In a robot gripper, a light cage that guides four needles hangs below an aluminium plate. Two spacers hold it there, and they set where the needles enter a tray with 22 mm cells.

- From the plate's underside to the cage's floor: 163.5 mm.
- The two spacers stand 80 mm apart, on opposite sides of the needle drive. Plate and cage each have a 4.5 mm hole for an M4 screw at each spacer.
- Moving arms, 16 mm thick, pass with their axes 16.9 mm from each spacer's axis.
- If the needles jam, the drive pulls on the cage with 155 N.
- A side push of 20 N on the cage, as from a plug pulled askew, may shift it by 0.5 mm at most.
- Wet peat, washed down daily.
- Four per robot, 1,600 a year.

Stiffness decides the diameter, not strength. Pushed square to the plane of the pair, the cage is free to tilt, so two 8 mm steel bars bend as cantilevers and shift by 20 × 163.5³ / (2 × 3 × 193,000 × 201) = 0.38 mm. Bars of 6 mm would shift by 1.2 mm, over the limit. A jam puts 78 N on each bar, about 2 MPa beside the thread.

An 8 mm bar clears the moving arms by 16.9 − 8 − 4 = 4.9 mm.

Bright bar in stainless 303 needs no work on its outside, stands wet peat and taps easily. Each piece is cut to 163.5 mm, chamfered by 0.3 mm and tapped M4, 9 mm deep, at both ends. Both ends are alike, so it cannot be fitted the wrong way round. The flat end faces do the locating, so they must be square and the two bars of a pair equally long, or the cage hangs askew.

The part in CadQuery (millimetres):

```python
"""Post."""

import cadquery as cq

PITCH = {2.5: 0.45, 3: 0.5, 4: 0.7, 5: 0.8, 6: 1, 8: 1.25, 10: 1.5}

HEAD_Z = -242
HEAD_T = 6
CAGE_Z = -414
CAGE_T = 2.5
POST_D = 8


def tapped(body, face, size, thread):
    """Drills and taps a blind hole in the middle of an end face."""
    pitch = PITCH[size]
    return body.faces(face).workplane().cboreHole(size - pitch, size, thread, thread + 3 * pitch)


POST_L = HEAD_Z - HEAD_T - CAGE_Z - CAGE_T


def make_post():
    post = cq.Workplane("XY").circle(POST_D / 2).extrude(POST_L).edges("%CIRCLE").chamfer(0.3)
    post = tapped(post, ">Z", 4, 9)  # upper screw
    return tapped(post, "<Z", 4, 9)  # lower screw


result = make_post()
```
